Two identical cross-members take the main landing gear's bolts inside the belly of a 90 kg unmanned aircraft. Design one that serves both places; 120 a year.

Datum: the underside of the tank shelf, which rests on the member, and the aircraft's centreline.
- The belly's inner face is 26.5 mm down at the centre and rises to about 11 mm down at 120 mm out.
- M8 bolts come up 38 mm to each side. Each passes a metal spacer, 22 mm across, whose end stands 24 mm down.
- Each bolt ends in a tee nut let in from above: barrel 10 mm, flange 22 mm.
- A 12 mm frame is glued to one long face, behind one member and ahead of the other.

In a hard landing on one wheel, a bolt pulls down with 2.5 kN on one side while the spacer on the other side pushes up with 3.2 kN.

The wood under the nuts and spacers decides this piece. A 22 mm flange round a 10.1 mm hole bears on 300 mm², so the pull gives 8 MPa and the push 11 MPa. Spruce crushes across the grain at about 3 MPa. Beech starts to at 7 to 9 MPa when its whole face is loaded; under a small flange the wood around helps, and it bears about half as much again, 10 to 13 MPa. That leaves little or nothing over the push, so the seats should be looked at after a hard one-wheel landing.

The block is 240 mm wide and 32 mm thick, which leaves 5 mm of wood on each side of the flange. Its underside is milled to the belly's curve at the rear member with a thin glue gap, so the skin is backed everywhere but at the bolts. At the front member the belly is a little wider, and the gap opens to over 1 mm at the block's ends; the adhesive must be a gap-filling one.

At each bolt the curve gives way to a flat seat, 23 mm wide between its rounded corners and 24 mm below the top. The spacer then meets wood squarely, and the bolt clamps metal and beech instead of the skin. Both holes go straight through. The shape is the same front to back, so one piece fits either place.

CAD program (CadQuery, mm):

```python
"""Bearer. Has a flat seat for each of the gear's spacers.

X runs across from the aircraft's centreline, Y up and Z along the aircraft; the top, under the tank shelf, lies at Y 320.
"""

from math import cos, pi, sin, sqrt
import cadquery as cq

POD_WALL = 1.5
SEAM_DRAFT = 0.04
BOND = 0.1
SIDES = (1, -1)  # port, starboard
POD_HALF, POD_TOP, CHIN, BELLY, NOSE_Z, WAIST_Z = 175, 612, 264, 292, 388, 480
NOSE_PLAN, NOSE_CROWN, NOSE_CHIN = 600, 900, 330
COWL_TOP = 570
TAIL_NARROWS, TAIL_RISES = 14, 30
FLOOR_Z = 320
BEARER_YS = (1300, 1385)
BEARER_T = 32
BEARER_HALF = 120
PAD_T = 6
BOW_BOLT_X = 38
GEAR_SPACER = (22, 10)  # through pad and skin, so that the bolts clamp metal and beech


def swell(run, length, power=2.0):
    """A rounded nose: 0 at its tip, 1 from length on."""
    return sqrt(1 - (1 - min(run / length, 1)) ** power)


def ease(value, start, end):
    t = min(max((value - start) / (end - start), 0), 1)
    return t * t * (3 - 2 * t)


def oval(half, low, waist, top, above, below):
    """A closed section; above and below say how full it is (2 is an ellipse). Its halves keep their draft up to the seam."""
    points, count = [], 12
    for k in range(count + 1):
        c, s = sin(pi * k / count), -cos(pi * k / count)
        high, power = (top - waist, above) if s > 0 else (waist - low, below)
        r = (abs(c) ** power + abs(s) ** power) ** (-1 / power)
        points.append((half * r * c, waist + (high - SEAM_DRAFT * half * r * c * (1 - r * c) ** 2) * r * s))
    run = points[1][0]
    section = cq.Workplane("XY")
    for side in SIDES:
        section = section.spline(
            [(side * u, z) for u, z in points[::side]],
            tangents=[(k * run * side, SEAM_DRAFT * run * side) for k in SIDES],
            parameters=list(range(count + 1)),
            scale=False,
        )
    return section.wire()


def pod_row(y, wall):
    run, aft = y - wall, ease(y, 1100, 1750)
    half = (POD_HALF - wall) * swell(run, NOSE_PLAN - wall, 2.2) - TAIL_NARROWS * aft
    low = NOSE_Z - (NOSE_Z - CHIN - wall) * swell(run, NOSE_CHIN - wall, 3.2) + (BELLY - CHIN) * ease(y, 100, 1090) + TAIL_RISES * ease(y, 1405, 1650)
    top = NOSE_Z + (POD_TOP - NOSE_Z - wall) * swell(run, NOSE_CROWN - wall, 3.0) - (POD_TOP - COWL_TOP) * ease(y, 900, 1400)
    waist = NOSE_Z + (WAIST_Z - NOSE_Z) * ease(y, 0, 1000)
    return half, low, waist, top, 2.1 + 0.5 * ease(y, 200, 950) + 1.3 * ease(y, 850, 1350), 2.4 + 1.4 * ease(y, 0, 800)


def frame_outline(y, thick, wall):
    """What fits inside the pod at both faces of a frame."""
    a, b = pod_row(y - thick, wall), pod_row(y, wall)
    return oval(min(a[0], b[0]), max(a[1], b[1]), b[2], min(a[3], b[3]), a[4], a[5])


BOW_TOP = BELLY - PAD_T

seat = GEAR_SPACER[0] / 2 + 6

blank = cq.Workplane("XY", origin=(0, 200, 0)).box(
    2 * BEARER_HALF, FLOOR_Z - 200, BEARER_T, centered=(True, False, True)
)
seats = (
    cq.Workplane("XY", origin=(0, 200, 0))
    .pushPoints([(s * BOW_BOLT_X, 0) for s in SIDES])
    .box(2 * seat, BOW_TOP + GEAR_SPACER[1] - 200, BEARER_T, centered=(True, False, True))
    .edges("|Z")
    .fillet(5.5)
)
bolts = (
    cq.Workplane("XZ", origin=(0, FLOOR_Z, 0))
    .pushPoints([(s * BOW_BOLT_X, 0) for s in SIDES])
    .circle(10.1 / 2)
    .extrude(40)
)

result = (
    frame_outline(BEARER_YS[1] + BEARER_T / 2, BEARER_T, POD_WALL + 0.7 * BOND)
    .extrude(BEARER_T / 2, both=True)
    .intersect(blank)
    .cut(seats)
    .cut(bolts)
)
```
